1,800 of these are needed a year, three in each benchtop robot, to carry the toothed wheel at the far end of a drive belt. The pin stands in a sliding block 8 mm thick with a reamed 6 mm H7 bore. From that block's upper face it passes through a 6 mm wall, in a slot 8.2 mm wide, to a bought wheel whose inner race has a 5 mm bore, 7.4 mm outside diameter and 12 mm length. The wheel's middle must run 16.5 mm above the block's face, and nothing may reach higher than 25.5 mm. The belt pulls up to 250 N sideways at the wheel's middle, and the wheel must come off without moving the pin.

A stepped round part in these numbers is bar work on a lathe, and free-cutting steel suits it. The spigot is 6.03 mm, a press fit in the H7 bore, and 7.5 mm long, so it ends inside the block. An 8 mm body fills the slot with 0.1 mm a side.

A 6.5 mm collar, 10.5 mm up, bears on the inner race alone, since the race measures 7.4 mm outside. The 4.99 mm journal lets the wheel slide off. A 3.2 mm groove just above the race takes an E-clip, and the pin ends at 24.5 mm, 1 mm under the limit.

Bending is worst where the spigot enters the block: 250 N x 16.5 mm on 6.03 mm diameter gives about 190 MPa. At the journal's root it is about 120 MPa.

The model, in FreeCAD:

```python
"""Idler pin."""

import FreeCAD as App
import Part
from FreeCAD import Vector

WEB, WEB_T = -31, 6
BELT_Z = -20.5
FLANGE_T = 1
TREAD = 10
IDLER_BORE = 5
PIN_SPIGOT, PIN_PRESS, PIN_BODY, PIN_COLLAR, PIN_PLAY = 6, 0.03, 8, 6.5, 0.01
PIN_SEAT = BELT_Z - TREAD / 2 - FLANGE_T - (WEB - WEB_T)
CLIP_GROOVE = 3.2
CLIP_T = 0.6
PIN_GROOVE = PIN_SEAT + TREAD + 2 * FLANGE_T + 0.1
PIN_TOP = PIN_GROOVE + 1.9
ADJUSTER = (38, 30, 8)
PIN_FOOT = 0.5 - ADJUSTER[2]

spigot, journal = (PIN_SPIGOT + PIN_PRESS) / 2, (IDLER_BORE - PIN_PLAY) / 2
groove_top = PIN_GROOVE + CLIP_T + 0.05
points = [
    (0, PIN_FOOT), (spigot - 0.4, PIN_FOOT), (spigot, PIN_FOOT + 0.4), (spigot, 0),
    (PIN_BODY / 2, 0), (PIN_BODY / 2, PIN_SEAT - 1),
    (PIN_COLLAR / 2, PIN_SEAT - 1), (PIN_COLLAR / 2, PIN_SEAT), (journal, PIN_SEAT),
    (journal, PIN_GROOVE), (CLIP_GROOVE / 2, PIN_GROOVE),
    (CLIP_GROOVE / 2, groove_top), (journal, groove_top),
    (journal, PIN_TOP - 0.3), (journal - 0.3, PIN_TOP), (0, PIN_TOP),
]
profile = Part.makePolygon([Vector(x, 0, z) for x, z in points + points[:1]])
pin = Part.Face(profile).revolve(Vector(0, 0, 0), Vector(0, 0, 1), 360)

result = pin
Part.show(result)
```
